This rod moves the live contact of a 12 kV vacuum interrupter from an earthed mechanism below it. Set zero at its lower end face; the upper end face lies at 199 mm.

A steel fitting is anchored in each end. Each has a neck 14 mm across for the first 12 mm, then a knurled knob 20 mm across down to 26 mm. The rod holds 1,470 N in compression while the contacts are shut, and is jerked in tension at about 1 m/s at every opening, 10,000 times. It must withstand 75 kV impulse. It runs inside a closed housing with a 64 mm bore, where some dew is possible. Over its top 15 mm, two flexible conductors hang either side of it, 38 mm apart. Yearly need: 1,800, three to a breaker.

Insulation and anchorage can be made in one shot: epoxy, gelled under pressure round both steel fittings. A split mould opens across the axis, and the whole profile releases from it.

The ends are 34 mm across for 36 mm, which puts 7 mm of resin round each knob and still passes between the conductors with 2 mm on each side. A pull equal to the closing load presses the knob's shoulder with 1,470 / 160 mm² = 9 MPa.

Between the ends the trunk narrows to 26 mm, where compression is 1,470 / 531 mm² = 2.8 MPa. That leaves room for four sheds of 46 mm, 28 mm apart, which clear the bore by 9 mm. They lengthen the surface path from 199 to about 260 mm, in case dew settles. Inside the resin, 147 mm separate the two knobs. All outer steps are tapered and rounded. Inside, the rim of each knob's shoulder, 12 mm from the end face, is rounded to 2 mm: a square rim would cut a sharp notch into the resin where the jerks bear, and the resin could crack from there. The resin takes this shape from the fittings, so their designer is asked to round the rim to 2 mm on both, which must be done before the rod is made. Seen along the pull, the shoulder keeps its 160 mm².

The model, in build123d:

```python
"""Insulating rod."""

import math
from build123d import *

ROD_D = 34
ROD_Z = 287
ROD_TOP = 486


def outline(*corners):
    """A face through corners (u, v), rounded where a radius follows."""
    with BuildSketch() as face:
        Polygon(*[c[:2] for c in corners], align=None)
        for radius in sorted({c[2] for c in corners if len(c) > 2}):
            spots = [c[:2] for c in corners if c[2:] == (radius,)]
            fillet([v for v in face.vertices() if any(math.dist((v.X, v.Y), s) < 1e-4 for s in spots)], radius)
    return face.sketch


def half(*corners):
    """The half section (r, z) of a round piece."""
    return Plane.XZ * outline(*corners)


def sheds(core, rows, under, over, tip, base=0):
    """Corners of weather sheds (height, diameter) on a core, from below."""
    return [c for z, d in rows for c in ((core / 2, z - base - under, 2), (d / 2, z - base - tip / 2, tip * 0.45), (d / 2, z - base + tip / 2, tip * 0.45), (core / 2, z - base + over, 2))]


def turned(section):
    with BuildPart() as piece:
        revolve(section, Axis.Z)
    return piece.part


ANCHOR, ANCHOR_EDGE = ((14, 12), (20, 26)), 2  # the part of a fitting that is cast into the rod
ANCHOR_RIM = 2  # radius of the knob's shoulder, which would notch the resin if it were square

top = ROD_TOP - ROD_Z
(neck, a), (knob, b) = ANCHOR
end = [(0, b), (knob / 2 - ANCHOR_EDGE, b), (knob / 2, b - ANCHOR_EDGE), (knob / 2, a, ANCHOR_RIM), (neck / 2, a), (neck / 2, 0), (ROD_D / 2, 0)]

result = turned(half(*end, (ROD_D / 2, 36, 4), (13, 44, 4), *sheds(26, [(57.5 + 28 * k, 46) for k in range(4)], 4, 4, 4), (13, top - 44, 4), (ROD_D / 2, top - 36, 4), *[(r, top - z, *rim) for r, z, *rim in end[::-1]]))
```
